Design the floor of a rail-guided pallet cart, which closes the frame below and carries its electrics; we build 300 a year for dry stores. Measured from its centre (x lengthwise, y across), it fits between end panels at x = ±540 and side walls at y = ±417. Guide rollers of 90 mm turn at (±428, ±395), and 28 mm guide pins dip through at (-291, -397), (241, -397), (291, 397) and (-241, 397). M4 screws hold sensor bars at (±474, ±140) and (±474, ±280), trays at (81 and 167, 6 and 324) and (369 and 445, ±309), a socket at (152, -224 and -148), a resistor at (±83, 375), and brackets at (455, ±326 and ±340). Truck forks 100 mm wide lift the 240 kg cart at y = ±185, under cross members that stand on the floor.

The floor has to close the frame, let eight moving things through and hold 24 small screws. The cross members pass the cart's weight straight down to the forks, so the plate sees pressure and little bending, and S235 is enough.

I make it 4 mm thick. That gives an M4 thread nearly six turns, so the electrics need no nuts underneath, where the forks go. The plate weighs 27.5 kg; 6 mm would add almost 14 kg for no use.

It is laser cut flat, 1080 x 834 mm, then drilled and tapped. The roller openings are 94 mm, 2 mm clear all round, and run out through the long edges because the rollers reach past the walls. The pin holes are 32 mm, also 2 mm clear, and leave 4 mm of plate at the edge to weld to the wall.

The part in CadQuery (millimetres):

```python
"""Floor."""

import cadquery as cq

END_X = 545  # outer faces of the end panels
END_T = 5
BODY_HALF = 425  # the lower body hangs between the rails
WALL_T = 8
INSIDE_X, INSIDE_Y = END_X - END_T, BODY_HALF - WALL_T
FLOOR_T = 4
AXLE_X = 414
GUIDE_X, GUIDE_Y, GUIDE_D = 428, 395, 90  # rollers on the rails' inner lips, 880 over all
HEAD_X = 266
GUIDE_PIN_X = -25
PIN_WAY_D = 32  # the lowered pins reach into the floor
BLOCK_W = 40
GUIDE_PIN_Y = INSIDE_Y - BLOCK_W / 2
BATTERY_Y = -186
PLUG_X = 152
SOCKET_PITCH = 76
BAR_X = 496
BAR_SCREW_X, BAR_SCREW_Y = 22, (-280, -140, 140, 280)
TRAY_FOOT = 22
POWER_TRAY = (124, 165, 116, 290)  # middle x and y, width, length of the raised part
CONTROL_TRAY = (407, 0, 106, 590)
RESISTOR_Y = 375
RESISTOR_PITCH = 166
TUBE = 50
LEG_Y = 333
LEG_SCREW_X = 16
LEG_PITCH = 14


def mirrored(*values):
    return [s * v for v in values for s in (-1, 1)]


FOOT_M4 = [
    *((s * (BAR_X - BAR_SCREW_X), y) for s in (-1, 1) for y in BAR_SCREW_Y),
    *((x + u, y + v) for x, y, w, l in (POWER_TRAY, CONTROL_TRAY) for u in mirrored(w / 2 - 15) for v in mirrored(l / 2 + TRAY_FOOT - 8)),
]
HOLDER_M4 = [*((PLUG_X, BATTERY_Y + v) for v in mirrored(SOCKET_PITCH / 2)), *((u, RESISTOR_Y) for u in mirrored(RESISTOR_PITCH / 2))]
LEG_M4 = [(AXLE_X + TUBE / 2 + LEG_SCREW_X, y + v) for y in mirrored(LEG_Y) for v in mirrored(LEG_PITCH / 2)]
FLOOR_M4 = FOOT_M4 + HOLDER_M4 + LEG_M4
PIN_WAYS = [(s * (x + GUIDE_PIN_X), -s * GUIDE_PIN_Y) for s in (-1, 1) for x in mirrored(HEAD_X)]

result = (
    cq.Workplane("XY")
    .rect(2 * INSIDE_X, 2 * INSIDE_Y)
    .extrude(FLOOR_T)
    .rarray(2 * GUIDE_X, 2 * GUIDE_Y, 2, 2)
    .circle(GUIDE_D / 2 + 2)
    .cutBlind(FLOOR_T)
    .pushPoints(PIN_WAYS)
    .circle(PIN_WAY_D / 2)
    .cutBlind(FLOOR_T)
    .pushPoints(FLOOR_M4)
    .circle(4 / 2)
    .cutBlind(FLOOR_T)
)
```
